Behind the brushes of a floor scrubber, a curved suction channel picks up dirty water. This piece closes the channel's front edge against the floor, yet must let the water in. It seats on the hollow face of a steel wall of 394.5 mm radius, which spans 52° to each side of the middle and stands from 16 to 40 mm above the blade's free lower edge; a cover plate lies at 40 mm. An 18 mm high strap clamps it with eight M4 screws, 29 mm up and 14° apart, the outer ones at ±49°. At work the whole carrier sinks 3 mm, so the lower edge folds back. Oil, coolant and fine chips lie on the floor. One machine needs one, and 150 machines are built a year.

A wiping edge that meets oil and has to fold calls for nitrile rubber. I cut it flat from 3 mm NBR sheet; at almost 400 mm radius such a strip simply bends to the wall as the strap is tightened, so no curved mould is needed. It is about 710 mm long.

The height is 39 mm, which leaves 1 mm under the cover plate, so the top never lifts the blade out of line. Below the wall 16 mm is free to fold back when the carrier sinks.

Water enters through 14 notches in the lower edge, 4 mm wide and 8 mm high, every 7°. Together they open 14 × 4 × 8 = 448 mm². The lands between them still wipe and keep the air speed up at the notches. The notches stay 12 mm below the strap, and the eight screw holes are 4.5 mm.

The part in CadQuery (millimetres):

```python
"""Front blade."""

import math
import cadquery as cq

STRIP_T = 4
CHANNEL = (398.5, 420)
BLADE_T = 3
SQUEEGEE_ARC = 52
SQUEEGEE_Z = 40
BLADE_SCREWS = [-49 + 14 * k for k in range(8)]
BLADE_SCREW_Z = 29
BLADE_NOTCHES = [-45.5 + 7 * k for k in range(14)]
BLADE_NOTCH = (4, 8)
CLEAR = {3: 3.4, 4: 4.5, 5: 5.5, 6: 6.6, 8: 9, 10: 10.5}  # clearance holes


def polar(r, turn, x=0.0, y=0.0):
    return x + r * math.cos(math.radians(turn)), y + r * math.sin(math.radians(turn))


def arc_band(r0, r1, half):
    """Part of a ring about the origin, half degrees to each side of -x."""
    return (
        cq.Workplane("XY")
        .moveTo(*polar(r0, 180 - half))
        .threePointArc((-r0, 0), polar(r0, 180 + half))
        .lineTo(*polar(r1, 180 + half))
        .threePointArc((-r1, 0), polar(r1, 180 - half))
        .close()
    )


FRONT_BLADE_R = CHANNEL[0] - STRIP_T - BLADE_T
r = FRONT_BLADE_R
t = BLADE_T
high = SQUEEGEE_Z - 1
hole = CLEAR[4]

strip = arc_band(r, r + t, SQUEEGEE_ARC).extrude(high)

for turn in BLADE_SCREWS:
    plane = cq.Plane(
        origin=(*polar(r + t + 1, 180 + turn), BLADE_SCREW_Z),
        normal=(*polar(1, 180 + turn), 0),
    )
    strip = strip.cut(cq.Workplane(plane).circle(hole / 2).extrude(-(t + 2)))

notch = cq.Workplane("XY").box(4 * t, *BLADE_NOTCH, centered=(True, True, False)).translate((-r, 0, 0))
for turn in BLADE_NOTCHES:
    strip = strip.cut(notch.rotate((0, 0, 0), (0, 0, 1), turn))

result = strip
```
